The frame of a worn wooden hand needs an outer rail, the same part left and right, 6,000 a year for indoor use. With x toward the wrist from mid-palm and z up from the frame's underside, it joins a back plate (top z = 3; sprung 3.1 mm slots at x = −251 and −130, a plain 5.3 mm slot at −208.5), a knuckle plate (underside z = 16; plain 5.3 mm slots at −251.5, −223 and −208.5) and a wrist plate (underside z = 19; the same at 22 and 80.5), all slots 3.2 mm wide in 3 mm plates. A 3 mm cross rib seats at x = −236.5, z = 9.5; three 3 mm clamp frames seat at x = −13.5, −5.5 and 2.5, z = 15, and catch under an edge at z = 3; between them two 3 mm jaws, at x = −9.5 and −1.5, swing out over the rail above z = 17 and stop against its inner side from z = 11 up; a 4.2 × 3 mm axle end at (−127, 14) brings 7.5 N, and bending reaches 1.9 N·m at the clamp and 0.7 N·m ahead of it.

Apart from the axle and the jaws, every neighbour is a flat plate or rib with slots, so the rail is one strip of 3 mm birch plywood on edge, laser-cut with its tabs, 352 mm long.

Bending sets the depth. Under the clamp seats it runs from z = 3 to 15: 1,900 / (3 × 12² / 6) = 26 MPa, against the 30 I allow. Ahead of the clamp 9.5 mm is enough, at 700 / 45 = 16 MPa. The underside comes down to z = 3 at the clamp because the frames catch there.

The plain 5.3 mm slots have no spring, so their tabs are 5.4 mm wide and split into three prongs. The sprung slots take solid 3.2 mm tabs. The axle's slot has its own spring tongues. The cross rib's slot is 3.2 mm wide and leaves 6.5 mm of rail below it. One ornamental slit runs along the nose.

CAD program (CadQuery, mm):

```python
"""Side rail, drawn flat: x is the brief's x, y is the brief's z, and the sheet's thickness runs along z."""

import cadquery as cq

T = 3
PRESS = 0.1  # a joint grips on two cut edges, by this much; the kerf is set on a test strip of each batch of sheet
SLACK = 0.2  # room across the sheet's thickness in every mortise and slot: sheet 0.3 under to 0.2 over size fits
RELIEF, TONGUE, OVERHANG = 0.2, 0.7, 0.6  # a hairline cut, the spring tongue that it frees, and how far both run past the joint
LEAD_IN = 0.4
SLIT = 2.2
TAB = 3.2
SPLIT_TAB = 5.4
PRONG_CUT = 0.4
KEY = 4.2
RIB_TOP, RAIL_TOP = 13.5, 22
KNUCKLE_Z, WRIST_Z = 16, 19  # undersides of the two plates
FRAME_FRONT = -266
FORK_X = -122
FORK_END = -256
KNUCKLE_TABS = (-251.5, -223, -208.5)
RAIL_FOOT_TABS = (-251, -208.5, -130)
WRIST_TABS = (22, 80.5)
CROSS_X = -236.5
HALVING_Z = 9.5
CLAMP_X, CLAMP_PITCH = -5.5, 4
CLAMP_FOOT_Z, CLAMP_SEAT_Z, CLAMP_TOOTH_Z = 3, 15, 17  # the underside that the frames catch, the floor of their seats, and the top between them, which the jaws pass over
ROCKER_X, ROCKER_Z = -127, 14


def both_sides(points, axis):
    """Half an outline and its mirror image, with coordinate 0 or 1 negated."""
    return [*points, *[tuple(-v if k == axis else v for k, v in enumerate(p)) for p in reversed(points) if p[axis]]]


def plate(points):
    return cq.Workplane("XY").polyline(points).close().extrude(T)


def outline(*corners):
    """A plate through corners (x, y) or (x, y, radius)."""
    body = plate([corner[:2] for corner in corners])
    for x, y, radius in (corner for corner in corners if len(corner) == 3):
        body = body.edges(cq.selectors.NearestToPointSelector((x, y, T / 2))).fillet(radius)
    return body


def tongue(wall, end):
    """Corners from a gripping edge at x = wall round the far side of its tongue, whose root lies at y = end."""
    return [(wall, RELIEF / 2), (wall + TONGUE, RELIEF / 2), (wall + TONGUE, end), (wall + TONGUE + RELIEF, end)]


def sprung_mortise(width=TAB):
    """A mortise whose two gripping edges are spring tongues."""
    wall, half = (width - PRESS) / 2, (T + SLACK) / 2
    end = both_sides([(wall, half), *tongue(wall, half + OVERHANG)], 1)
    return plate([*end, *((-x, -y) for x, y in end)])


def halvings(points, depth):
    """Open from their floors toward +y, and clear a sheet's thickness."""
    return cq.Workplane("XY").pushPoints(points).rect(T + SLACK, depth, centered=(True, False)).extrude(T)


def tab(width=TAB):
    """Stands one sheet thickness out along +y. One of width SPLIT_TAB has three springy prongs."""
    half = [(width / 2, 0), (width / 2, T - LEAD_IN), (width / 2 - LEAD_IN, T)]
    if width == SPLIT_TAB:
        inner, outer = width / 6 - PRONG_CUT / 2, width / 6 + PRONG_CUT / 2
        half += [(outer, T), (outer, 0.2), (inner, 0.2), (inner, T)]
    return plate(both_sides(half, 0))


RIB_NOSE = [(-196, RIB_TOP), (-199, KNUCKLE_Z), (FRAME_FRONT, KNUCKLE_Z), (FRAME_FRONT, 13, 1), (FORK_END + 1, T)]


def make_side_rail():
    # It deepens under the clamp, to make up for the frames' seats
    front, rear = (CLAMP_X + side * 2 * CLAMP_PITCH for side in (-1, 1))
    rail = outline(
        *RIB_NOSE, (FORK_X, T), (FORK_X + 3, 12.5, 3), (-26, 12.5, 6), (-18, CLAMP_FOOT_Z, 3), (10, CLAMP_FOOT_Z, 6),
        (20, 0, 6), (82, 0, 3), (86, 8, 2), (86, WRIST_Z), (rear, WRIST_Z), (rear, CLAMP_TOOTH_Z),
        (front, CLAMP_TOOTH_Z), (front, RAIL_TOP), (-129, RAIL_TOP, 2), (-135, RIB_TOP, 1),
    )

    # Clamp seats, and the halving slot for the cross rib
    seats = [(x, CLAMP_SEAT_Z) for x in (front, CLAMP_X, rear)]
    rail = rail.cut(halvings([*seats, (CROSS_X, HALVING_Z)], 10))

    # Tabs for the knuckle plate, the rail's foot and the wrist plate
    for x in KNUCKLE_TABS:
        rail = rail.union(tab(SPLIT_TAB).translate((x, KNUCKLE_Z, 0)))
    for x, width in zip(RAIL_FOOT_TABS, (TAB, SPLIT_TAB, TAB)):
        rail = rail.union(tab(width).rotate((0, 0, 0), (0, 0, 1), 180).translate((x, T, 0)))
    for x in WRIST_TABS:
        rail = rail.union(tab(SPLIT_TAB).translate((x, WRIST_Z, 0)))

    rail = rail.cut(sprung_mortise(KEY).translate((ROCKER_X, ROCKER_Z, 0)))
    slit = cq.Workplane("XY").center(-217, 9).slot2D(22 + SLIT, SLIT).extrude(T)
    return rail.cut(slit)


result = make_side_rail()
```
